- Job: a fixed post on a palletizing robot's base. A padded block under the turning column runs against it at the end of travel.
- Datum: the base's machined top face.
- Base: a bore of 36 mm diameter, 36 mm deep, with an M10 thread through the 16 mm of iron under it.
- Striking pad: covers the zone from 8 mm above the face upward.
- Column: its underside passes 46 mm above the face.
- Load: the column drive's peak torque, 7840 N m at 255 mm radius, so 31 kN sideways, centred about 20 mm above the face.
- Surroundings: dusty hall, indoors.
- Quantity: 600 a year.

A sideways push of 31 kN should go into the base's iron, not into a screw. The post is therefore a plain plug, 35.96 mm in diameter, that fills the 36 mm bore to its full depth and slides in by hand. One M10 screw down the middle only keeps it there.

It stands 32 mm above the face, which gives the pad 24 mm of height to meet and leaves 14 mm under the column. The bending moment at the face is 31 kN × 20 mm = 620 N m. With the 11 mm screw hole, the section has about 135 MPa; C45 yields above 300.

The screw's head sits in a 17 mm counterbore, 16 mm deep, so nothing stands above the post. That counterbore ends 16 mm above the face, clear of the most heavily bent section. Everything is round, so the post is turned, drilled and parted off the bar. Chamfers of 1 mm lead it into its bore.

CAD program (CadQuery, mm):

```python
"""Base stop."""

import cadquery as cq

SLIP = 0.04  # comes off a pilot, or a journal under a standing load, that is put in by hand (f6)
CLEARANCE = {3: 3.4, 4: 4.5, 5: 5.5, 6: 6.6, 8: 9, 10: 11, 12: 13.5, 16: 17.5}
COUNTERBORE = {6: 11, 8: 14, 10: 17, 12: 19, 16: 26}

POST_D = 36
POST_SEAT = 36
POST_HEIGHT, POST_SUNK, POST_BOLT = 32, 16, 10

result = (
    cq.Workplane("XY", origin=(0, 0, -POST_SEAT))
    .circle((POST_D - SLIP) / 2)
    .extrude(POST_SEAT + POST_HEIGHT)
    .faces("<Z or >Z")
    .edges()
    .chamfer(1)
    .faces(">Z")
    .workplane()
    .cboreHole(CLEARANCE[POST_BOLT], COUNTERBORE[POST_BOLT], POST_SUNK)
)
```
